The base of a driverless carrier needs a cover round its rear and both sides, at shin height, where people and trolleys brush past. Datum: the floor, the centreline and the body's rear face.

- Body outline: 550 mm wide, rear corners rounded at 55 mm.
- Frame: flat side beams with outer faces 273.5 mm from the centreline, and a rear rib 1.5 mm inside the rear face.
- M5 threads: in each beam, 125 and 620 mm ahead of the rear face, 142 mm up; in the rib, 197 mm to each side, 150 mm up.
- Below 120 mm an open slot must stay clear for a scanner. A lid rests at 182.5 mm.
- The front casing begins 695 mm ahead of the rear face.
- A welded frame, so the threads scatter by about a millimetre.
- 80 a year.

Three panels would need two joints at the corners, just where trolleys hit. One strip of DC01 sheet goes round all three sides instead. The frame's faces lie 1.5 mm inside the outline, and that is the sheet's thickness. The beams and rib back it along most of its length, so thin sheet is enough against knocks.

It is laser cut flat and its two corners are rolled to 55 mm outside. The sides run 694.5 mm forward, which leaves a 0.5 mm seam to the casing. From 120 to 182.5 mm it fills the height between slot and lid.

Six holes of 7 mm take M5 screws. The extra 2 mm absorbs the scatter of the welded frame and of the rolled corners. The band slides on from behind. Cut edges are broken by 0.2 mm because hands meet them, and paint covers the sheet.

The model, in CadQuery:

```python
"""Rear band. x counts from the centreline and z from the floor; y counts from the body's middle toward the rear, so the rear face lies at y = 500."""

import cadquery as cq

LOOSE = {4: 5.5, 5: 7.0}  # takes up the scatter of rolled covers and welded frames
HALF_W, HALF_L, CORNER = 275, 500, 55
SKIN = 1.5
SLOT_HIGH = 120
BASE_TOP = 184
TOWER_BACK = -195
SEAM = 0.5
EDGE_BREAK = 0.2  # on cut edges that a hand meets; a sheet too large to tumble is brushed as a flat blank
BAND_TOP = BASE_TOP - SKIN
POST_YS = (-375, -120, 120, 375)
BAND_SCREW_Z = 142
END_SCREW_X, END_SCREW_Z = 197, 150

BAND_SEATS = [(y, BAND_SCREW_Z) for y in POST_YS[1::2]]
BAND_END_SEATS = [(END_SCREW_X, END_SCREW_Z), (-END_SCREW_X, END_SCREW_Z)]

front = TOWER_BACK + SEAM
inner = CORNER - SKIN

# U-shaped section, open toward -y
band = (
    cq.Workplane("XY", origin=(0, 0, SLOT_HIGH))
    .moveTo(HALF_W, front)
    .lineTo(HALF_W, HALF_L - CORNER)
    .tangentArcPoint((-CORNER, CORNER))
    .lineTo(CORNER - HALF_W, HALF_L)
    .tangentArcPoint((-CORNER, -CORNER))
    .lineTo(-HALF_W, front)
    .lineTo(SKIN - HALF_W, front)
    .lineTo(SKIN - HALF_W, HALF_L - CORNER)
    .tangentArcPoint((inner, inner))
    .lineTo(HALF_W - CORNER, HALF_L - SKIN)
    .tangentArcPoint((inner, -inner))
    .lineTo(HALF_W - SKIN, front)
    .close()
    .extrude(BAND_TOP - SLOT_HIGH)
)

# Screw holes through both sides and through the rear
side_holes = cq.Workplane("YZ").pushPoints(BAND_SEATS).circle(LOOSE[5] / 2).extrude(HALF_W + 5, both=True)
end_holes = (
    cq.Workplane("XZ", origin=(0, HALF_L, 0))
    .pushPoints(BAND_END_SEATS)
    .circle(LOOSE[5] / 2)
    .extrude(5, both=True)
)
band = band.cut(side_holes).cut(end_holes)

# Break the long cut edges; the short ones across the thickness stay square
band = (
    band.faces("|Z or <Y")
    .edges()
    .filter(lambda e: e.Length() > 2 * SKIN)
    .chamfer(EDGE_BREAK)
)

result = band
```
